A robot's sub-plate is held down on a steel deck by four clamps. This part is the post of one clamp: it stands on the deck and holds up a flat arm.

Datum is the deck's surface under the post's middle, with y pointing towards the sub-plate. The arm is 70 mm wide, its underside lies at z = 90, and it covers the post from y = −30 onwards. A screw through the arm at y = 100 presses on the sub-plate and pushes the arm up with 10 kN. The sub-plate's edge is at y = 44, and the deck ends at y = −65. To the sides there is room.

It sits in heat and spray mist. Yearly need: 200.

The screw pulls the post up with 10 kN and tips it with 10 kN × 100 mm = 1.0 kN m. The welds to the deck and to the arm are the places to watch, and the arm's is the harder worked.

The block is an inverted T, profile-cut from 70 mm S235 plate, which welds well to deck and arm. Its foot is 180 mm wide and 22 mm high. Across the 70 mm depth the tipping makes a pair of 14 kN forces, so the front weld carries about 19 kN. Over 180 mm that is 107 N/mm; over the stem's 84 mm alone it would be 230.

The stem is 84 × 70 mm and sees about 16 MPa. It is 7 mm wider than the arm on each side, which gives the upper weld a ledge. That weld is only 70 mm wide and 65 mm deep, from y = −30 to 35. The tipping makes a pair of 15 kN forces there, so its front run carries about 20 kN, or 290 N/mm. A fillet with a 5 mm throat bears that at about 57 MPa, which S235 takes; it must run along the front, under the arm, too. The front face stops 9 mm short of the sub-plate.

The part in CadQuery (millimetres):

```python
"""Clamp block, drawn lying down: y here is the height above the deck (the brief's z), and z runs from the front face (the brief's y = 35) to the back (y = -35)."""

import cadquery as cq

CLAMP_HIGH = 90
CLAMP_THICK = 70
CLAMP_BLOCK = [(-90, 0), (90, 0), (90, 22), (42, 22), (42, CLAMP_HIGH), (-42, CLAMP_HIGH), (-42, 22), (-90, 22)]


def make_clamp_block():
    return (
        cq.Workplane("XY")
        .polyline(CLAMP_BLOCK)
        .close()
        .extrude(CLAMP_THICK)
        # the two inner corners, where the upright meets the feet
        .edges("|Z")
        .edges(cq.selectors.BoxSelector((-43, 21, 0), (43, 23, CLAMP_THICK)))
        .fillet(3)
    )


result = make_clamp_block()
```
